- The upright wall of a hinged cover, through which users watch a plate being opened. It closes the front and left side of the instrument.
- Datum: left and front outer faces, and the deck's upper face; x right, y back, z up, mm.
- Cover's roof: underside at z = 245, its corner rounded by 85.
- Fixed housing begins at x = 356 on the front and y = 357 on the left.
- A tray with its plate leaves through the front left corner, up to z = 60. It starts to turn on the way, so its tail sweeps from x = 18 to 125.
- When shut, the cover rests against a front panel whose face is at y = 5 and top at z = 4, right of x = 120. A control box in front of that panel reaches up to z = -13.
- Mild detergent only. Hands lift it by its lower edge.
- 150 a year.

Seeing the plate calls for a clear wall, and the rounded corner for one that can be bent. I take 5 mm acrylic: laser-cut flat, heated to 160 °C, draped over a wooden form and annealed, so that the adhesive doesn't craze it later. A form like that suits 150 a year.

The outer radius of 85 mm matches the roof. Both legs end at 353 mm, just short of the housing. The wall is 257 mm high at the front right, where it hangs 16 mm down over the front panel and stops 1 mm above the control box. On the left its edge stays 2 mm above the deck.

The tray's opening takes in the whole corner, as the turning tail swings out there. It is 68 mm high, 8 more than the tallest plate needs. It ends at x = 148 and y = 113, on the flat parts beyond the bend, and its corners are rounded by 15 mm so that cracks don't start there.

The model, in CadQuery:

```python
"""Cover wall; z = 0 is its lowest edge, 12 mm below the deck's upper face.

The constants count y from the deck's front end and z from the table.
"""

import cadquery as cq

ACRYLIC = 5
TOP = 370
CORNER = 85
COVER_FRONT, COVER_RIGHT, COVER_END, COVER_HEM, COVER_LEFT_HEM = 177, 353, 530, 108, 122
DOOR_RIGHT, DOOR_BACK, DOOR_TOP, DOOR_R = 148, 290, 188, 15

top = TOP - ACRYLIC
depth = COVER_END - COVER_FRONT
door_height = DOOR_TOP - COVER_HEM

wall = (
    cq.Workplane("XY")
    .moveTo(0, depth)
    .lineTo(0, CORNER)
    .tangentArcPoint((CORNER, 0), relative=False)
    .lineTo(COVER_RIGHT, 0)
    .lineTo(COVER_RIGHT, ACRYLIC)
    .lineTo(CORNER, ACRYLIC)
    .tangentArcPoint((ACRYLIC, CORNER), relative=False)
    .lineTo(ACRYLIC, depth)
    .close()
    .extrude(top - COVER_HEM)
)

left_hem = cq.Workplane("XY").box(DOOR_RIGHT, depth, COVER_LEFT_HEM - COVER_HEM, centered=False)
door = cq.Workplane("XY").box(DOOR_RIGHT, DOOR_BACK - COVER_FRONT, door_height, centered=False)
wall = wall.cut(left_hem).cut(door)  # the plate passes here

result = (
    wall.edges()
    .filter(
        lambda e: abs(e.Length() - ACRYLIC) < 0.01
        and e.Center().z < door_height + 1
        and e.Center().y < depth - 1
    )
    .fillet(DOOR_R)
)
```
